- Carries the pressure rating and identity of an air receiver for the inspector, for the life of the tank.
- Sits on the front of a cylindrical steel shell of 385.5 mm outside radius, and is fixed permanently at its corners.
- Writing area: at least 100 mm wide and 75 mm high.
- Room, from the plate's centre: a small tag begins 52 mm above, and a pipe coupling begins 94 mm below.
- The tank is handled in slings and wiped down, so no edge should stand off or catch.
- Workshop air, some damp. The plate is painted over with the tank, after welding. 400 a year.

A flat plate this wide would stand about 5 mm off the shell at its sides, so the plate is rolled to the shell's 385.5 mm radius and lies against it all over.

It is 2 mm S235 sheet, which welds directly to the steel shell with small tacks. The blank is cut by laser, deburred, stamped and then rolled. No press tool is needed for 400 a year.

At 127 × 89 mm it holds the writing area with a margin of at least 7 mm all round, and it stops 7.5 mm short of the tag above. The corners are rounded to 8 mm so that they do not catch a sling or a cloth. As the laser leaves it, the outer edge is square all round and 2 mm proud of the shell, and would catch a cloth, so it is deburred and rounded to 0.5 mm before rolling. That leaves 1.5 mm of the side for the tacks.

A blank plate would carry neither the rating nor the identity. Both are stamped into the outer face of the flat blank before it is rolled: the maker, the tank's serial number, the year, and 8.6 bar (125 psi) at -10 to 90 °C. The characters are 4 mm high and about 0.3 mm deep, so that they can still be read through the paint that keeps the steel from rusting. Ordinary steel letter stamps make them. The model leaves them out, as the serial number changes with each tank.

The model, in FreeCAD:

```python
"""Nameplate, in its place on the shell.

The origin is on the shell's axis, level with the plate's centre; Z is up and the tank's front faces -Y.
"""

import math

import FreeCAD as App
import Part
from FreeCAD import Vector

BORE = 762
WALL = 4.5  # 3.4 for the pressure and 1 for corrosion
R_IN = BORE / 2
R_OUT = R_IN + WALL
w, h, corner = 127, 89, 8
PLATE_T = 2  # the rating and identity, stamped about 0.3 deep into the flat blank, are left out
EDGE_R = 0.5  # on the outer edge all round, so that it does not catch a cloth

arc = math.degrees(w / (R_OUT + PLATE_T / 2))
profile = Part.Face(Part.makePolygon([
    Vector(R_OUT, 0, -h / 2),
    Vector(R_OUT, 0, h / 2),
    Vector(R_OUT + PLATE_T, 0, h / 2),
    Vector(R_OUT + PLATE_T, 0, -h / 2),
    Vector(R_OUT, 0, -h / 2),
]))
profile.rotate(Vector(0, 0, 0), Vector(0, 0, 1), -90 - arc / 2)
plate = profile.revolve(Vector(0, 0, 0), Vector(0, 0, 1), arc)
corners = [e for e in plate.Edges if abs(e.Length - PLATE_T) < 1e-4]
plate = plate.makeFillet(corner, corners)
rim = [e for e in plate.Edges if all(math.hypot(v.X, v.Y) > R_OUT + PLATE_T / 2 for v in e.Vertexes)]
plate = plate.makeFillet(EDGE_R, rim)

result = plate
Part.show(result)
```
